Where the supply cord enters a window cleaning robot, a tug must not reach the solder or plugs inside; at worst the whole robot, 1.36 kg with water, hangs on its cord. The 5 mm cord runs in a soft TPE sleeve 8 mm across, which lies on a fixed rib, 1.8 mm wide along the cord, that already presses 0.6 mm into it from below. From the cord's axis, two pillars stand 7.5 mm to either side with 2.3 mm pilot holes for 2.9 mm tapping screws, and their tops, 6.6 mm across, are 3.4 mm above the axis. Design the piece that closes this from above. The sleeve's free inner part is about 9 mm long, and 50,000 are needed each year.

The pillars already set the squeeze: their tops lie 3.4 mm above the axis and the sleeve's top at 4 mm, so any flat piece screwed down on them presses 0.6 mm into the rubber. With the rib below, the sleeve is held in 6.8 mm instead of 8 mm. A straight bar is enough, and a shaped saddle would only add a way to fit it wrong.

It is 22.4 mm long, 7.4 mm wide and 2.6 mm thick, with round ends and two 3.3 mm holes 15 mm apart. The width covers the pillar tops. It bears on 7.4 mm of the sleeve, but the full squeeze acts only over the rib, on 1.8 mm.

ABS, injection moulded with 1° of draft, needs no slides. The grip comes from friction between clamp, sleeve and cord. Whether it holds the robot's 13 N for good, also on a warm day, is to be tested. If the cord slips, two ribs of the same 1.8 mm, one under each long edge of the clamp, must take the place of the one, so that the full squeeze acts on 3.6 mm. A single rib 7.4 mm thick would sink in the mould.

The part in CadQuery (millimetres):

```python
"""Cord clamp. Its underside lies at z = 0, 3.4 mm above the cord's axis; the cord runs along y."""

import cadquery as cq

CLEAR = 3.3
CORD_CLAMP_SPAN = 15
CLAMP_T = 2.6

span = CORD_CLAMP_SPAN
width = 7.4

ends = [(span / 2, 0), (-span / 2, 0)]
bar = (
    cq.Workplane("XY")
    .slot2D(span + width, width)
    .extrude(CLAMP_T, taper=1)
    .faces(">Z")
    .workplane(origin=(0, 0, 0))
    .pushPoints(ends)
    .hole(CLEAR)
)

result = bar
```
